- Cross member at the back of an exoskeleton's hip frame. Two lie one above the other, 32 mm apart, on each side.
- Datum: the end that seats in the corner block.
- Corner block: 25 mm bore, gripping the first 28 mm; a 10 mm pin crosses the axis at 15 mm.
- Battery box clamp: 25 mm bore, 20 mm long, centred at 81 mm.
- Middle clamp: 25 mm bore, from 146 mm to the frame's middle at 206 mm, where the opposite member arrives.
- Hip width is set by sliding in the middle clamp, up to 5 mm inward or 20 mm outward.
- Load on each pair: 1,200 N × 128 mm plus 120 N m of hip torque, about 275 N m of torsion; 75 N m of bending.
- Sweat and handling.
- Eight needed a year.

The clamps fix the outside at 25 mm; wall and length are open.

**Wall.** If both tubes share the torsion, each takes 137 N m. With a 2 mm wall that is 137 N m / 1,540 mm³ = 89 MPa in shear. The pin is the tighter case: about 6 kN on each 10 × 2 mm wall is 300 MPa of bearing pressure, below the roughly 345 MPa at which 6061-T6 yields in bearing. A 1.5 mm wall would see 390 MPa. The corner's clamping helps, but I don't count on it.

**Length.** 200 mm leaves 54 mm in the middle clamp, and 34 mm at the widest hip. At the narrowest setting, 1 mm remains to the frame's middle.

Standard drawn tube is sawn square and drilled across for the pin, then anodised against sweat.

The model, in build123d:

```python
"""Rear tube."""

from build123d import *

TUBE_D = 25
TUBE_WALL = 2
CORNER_SEAT = 14
CORNER_PIN, CORNER_PIN_AT = (10, 60), 29  # a spring pin through each pair of tubes
REAR_TUBE_L = 200
UP = (Align.CENTER, Align.CENTER, Align.MIN)
DOWN = (Align.CENTER, Align.CENTER, Align.MAX)


def top(z):
    return Plane.XY.offset(z)


def holes(face, places, d, depth):
    with Locations(face), Locations(*places):
        Cylinder(d / 2, depth, align=DOWN, mode=Mode.SUBTRACT)


length = REAR_TUBE_L

with BuildPart() as tube:
    Cylinder(TUBE_D / 2, length, align=UP)
    holes(top(length), [(0, 0)], TUBE_D - 2 * TUBE_WALL, length)
    holes(Plane.YZ.offset(TUBE_D / 2), [(0, CORNER_PIN_AT - CORNER_SEAT)], CORNER_PIN[0], TUBE_D)

result = tube.part
```
